- One layer of a servo motor's stator core; 200 layers make 70 mm. That is 600,000 a year.
- Rotor: eight poles, 32 mm across, up to 4,500 rpm, so the field alternates at up to 300 Hz.
- Winding: twelve coils, one to a tooth, each 38 turns of 0.6 mm wire, laid by a needle that enters from the bore.
- Housing: aluminium, bore 60 ±0.015 mm. The core must stay tight in it up to 120 °C.
- A groove in the housing, 3.4 mm wide and out to radius 32, clocks the core. It lies 64.5 degrees from the middle of tooth 0.
- End insulators locate by three 1.5 mm pegs at radius 27.6, in line with teeth 0, 4 and 8.
- Peak torque: 5.2 N m.

At 600,000 a year a progressive die is the only sensible tool. The strip is M270-35A, 0.35 mm thick to limit eddy currents at 300 Hz, and comes with bonding varnish, so the stack bakes solid without welds.

The bore is 33 mm, a 0.5 mm gap to the rotor. The teeth are 5 mm wide with parallel sides. The rim behind the slots is about 2.8 mm at its thinnest, because it carries only a little over half of a tooth's flux. The slot mouths are 2 mm wide, for the needle.

The rim is 60.09 mm, +0.08 / -0.005. The least grip in the housing is then 0.07 mm, which differential expansion uses up only at about 126 °C. The tolerance lies on the plus side because the rim grows as the die wears.

A 3 mm nib out to radius 31.6 clocks the sheet with play; friction carries the torque. Three 1.8 mm holes take the pegs.

The model, in FreeCAD:

```python
"""Stator lamination."""

import math
import FreeCAD as App
import Part
from FreeCAD import Vector

SHEET = 0.35
STATOR_D = 60
STATOR_BORE = 33
STATOR_SHRINK = 0.09
NIB_W, NIB_TOP, NIB_ANGLE = 3, 31.6, 252  # a nib on each sheet keys the stack to a groove of the housing
NIB_CORNER = 0.5
TEETH, TOOTH_W, TOOTH_NECK, SLOT_BOTTOM = 12, 5, 18, 27
SLOT_CORNER, SLOT_MOUTH, SLOT_MOUTH_AT = 0.6, 2, 17.3
PEG_R = 27.6
PEG_HOLE = 1.8
PAD_SPREAD = 7.5
PITCH = 360 / TEETH
LEAD_ANGLE = 210
STATOR_TURN = LEAD_ANGLE + PAD_SPREAD - PITCH

ORIGIN, AXIS_Z = Vector(0, 0, 0), Vector(0, 0, 1)


def flank(along, off):
    """A point beside the tooth that bounds a slot on +X: along the tooth, and off its middle."""
    half = math.radians(PITCH / 2)
    return (along * math.cos(half) + off * math.sin(half), along * math.sin(half) - off * math.cos(half))


def slot_wall():
    """One side of a slot, from its mouth by the tooth's neck to its bottom corner."""
    half, off = math.radians(PITCH / 2), TOOTH_W / 2
    return [
        (SLOT_MOUTH_AT, SLOT_MOUTH / 2),
        flank(TOOTH_NECK, off),
        flank((SLOT_BOTTOM - off * math.sin(half)) / math.cos(half), off),
    ]


def mirrored(points):
    return [*[(x, -y) for x, y in points], *points[::-1]]


def round_corners(solid, x, radius):
    """Fillet the upright edges of a sheet-thick solid that stand at x."""
    edges = [e for e in solid.Edges if e.BoundBox.ZLength > SHEET / 2 and abs(e.CenterOfMass.x - x) < 0.01]
    return solid.makeFillet(radius, edges)


def make_slot():
    outline = mirrored([(STATOR_BORE / 2 - 1, SLOT_MOUTH / 2), *slot_wall()])
    points = [Vector(x, y, 0) for x, y in outline]
    slot = Part.Face(Part.makePolygon(points + points[:1])).extrude(Vector(0, 0, SHEET))
    return round_corners(slot, SLOT_BOTTOM, SLOT_CORNER)


sheet = Part.makeCylinder((STATOR_D + STATOR_SHRINK) / 2, SHEET)

nib = Part.makeBox(NIB_W, NIB_W, SHEET, Vector(NIB_TOP - NIB_W, -NIB_W / 2, 0))
nib = round_corners(nib, NIB_TOP, NIB_CORNER)
nib.rotate(ORIGIN, AXIS_Z, NIB_ANGLE - STATOR_TURN)
sheet = sheet.fuse(nib).removeSplitter()

sheet = sheet.cut(Part.makeCylinder(STATOR_BORE / 2, SHEET))

slot = make_slot()
sheet = sheet.cut([slot.rotated(ORIGIN, AXIS_Z, PITCH / 2 + i * PITCH) for i in range(TEETH)])

peg_hole = Part.makeCylinder(PEG_HOLE / 2, SHEET, Vector(PEG_R, 0, 0))
sheet = sheet.cut([peg_hole.rotated(ORIGIN, AXIS_Z, i * 120) for i in range(3)])

result = sheet.removeSplitter()
Part.show(result)
```
